The moving arm of a pan-tilt joint carries a 300 g sensor across a servo. Measured from the tilt axis and the face of the driven horn, it bolts to that 20 mm horn by four M3 screws on a 14 mm circle, around a centre screw with a 5 mm head. At the far side it runs on a fixed bearing whose 8 mm barrel spans 52 to 55.1 mm behind the horn's face, up to a 9.5 mm flange. A fixed plate ends at 51 mm, and the arm must slide 1 mm toward the plate so that the horn can be slipped in. Over ±90° it must clear parts 41.8 mm from the axis, and a lead that lies 15 mm below it. The tool face, at most 64 mm out, needs an 8 mm hole and four M3 holes on a 14 mm circle. Expect 9 N there from any side and 1.47 N·m at the horn, indoors, on 20,000 arms a year.

Two legs and a web in 2 mm 5052-H32 sheet do the job, stamped and bent in a progressive die.

The legs stand 52.5 mm apart inside. The far one then lies between 52.5 and 54.5 mm, fully on the bearing's barrel, with 0.6 mm of float before the flange and 1.5 mm to the plate for the slide.

Both legs have the same holes, with an 8.01 mm pivot hole reamed in line. On one side it fits the bearing, and on the other it clears the centre screw's head.

The legs are 25 mm wide with round ends, so they sweep 12.5 mm below the axis and clear the lead by 2.5 mm. The web's outer face is 51 mm out and its inner face 49 mm, which leaves 7 mm to the fixed parts for nuts and screw ends.

If the horn's leg takes the whole 9 N sideways, it sees 9 × 44 / 14.5 = 27 MPa at its upper screw hole. Legs and web also have some extra M3 holes.

CAD program (OpenSCAD, mm):

```openscad
// U bracket.

$fn = 96;

SHEET = 2;
BEND_R = 2;  // one thickness, the least for 5052
BEND_OUT = BEND_R + SHEET;
HORN_PCD = 14;
PATTERN_HOLE = 8;
M3_HOLE = 3.2;
ARM_W = 25;
ARM_REACH = 51;
ARM_SPAN = 52.5;
LEG_HOLES = [18, 35];
WEB_HOLE_PITCH = 37.2;
WEB_PATTERN_TURN = 45;
LEAD_IN = 0.3;
IDLER_BEARING = [3, 8, 4, 4.4, 6.8];
BEARING_PLAY = 0.01;

leg_top = ARM_REACH - BEND_OUT;
eps = 0.01;

module pair(pitch) {
    for (y = [-pitch / 2, pitch / 2])
        translate([0, y]) children();
}

// The four screws of a horn pattern.
module cross(turn = 0) {
    for (k = [0:3])
        rotate(turn + 90 * k)
            translate([HORN_PCD / 2, 0])
                circle(d = M3_HOLE);
}

// The room of a hole, with its chamfered mouth on z = 0.
module seat(d, depth, lead_in = LEAD_IN) {
    translate([0, 0, -eps]) {
        cylinder(d = d, h = depth + 2 * eps);
        cylinder(r1 = d / 2 + lead_in + eps, r2 = d / 2, h = lead_in + eps);
    }
}

// The sheet from the side, y to the right and z up; its far end lies beyond the legs.
module bent_sheet() {
    module core() {
        translate([-ARM_W, BEND_R - ARM_SPAN])
            square([ARM_W + leg_top, ARM_SPAN - 2 * BEND_R]);
    }
    difference() {
        offset(r = BEND_OUT) core();
        offset(r = BEND_R) core();
    }
}

// The arm from above, with the legs' screw holes.
module leg_outline() {
    difference() {
        union() {
            circle(d = ARM_W);
            translate([-ARM_W / 2, 0])
                square([ARM_W, ARM_REACH + eps]);
        }
        cross();
        for (y = LEG_HOLES)
            translate([0, y]) circle(d = M3_HOLE);
    }
}

module web_holes() {
    circle(d = PATTERN_HOLE);
    cross(turn = WEB_PATTERN_TURN);
    pair(WEB_HOLE_PITCH) circle(d = M3_HOLE);
}

difference() {
    intersection() {
        rotate([90, 0, 90])
            linear_extrude(ARM_W + 2, center = true)
                bent_sheet();
        translate([0, 0, -ARM_SPAN - SHEET - 1])
            linear_extrude(ARM_SPAN + 2 * SHEET + 2)
                leg_outline();
    }

    // The horn's leg
    translate([0, 0, SHEET])
        rotate([180, 0, 0])
            seat(IDLER_BEARING[1] + BEARING_PLAY, SHEET);

    // The bearing's leg is its like
    translate([0, 0, -ARM_SPAN - SHEET])
        seat(IDLER_BEARING[1] + BEARING_PLAY, SHEET);

    // Web, with the tool's holes
    translate([0, ARM_REACH + eps, -ARM_SPAN / 2])
        rotate([90, 0, 0])
            linear_extrude(SHEET + 2 * eps)
                web_holes();
}
```
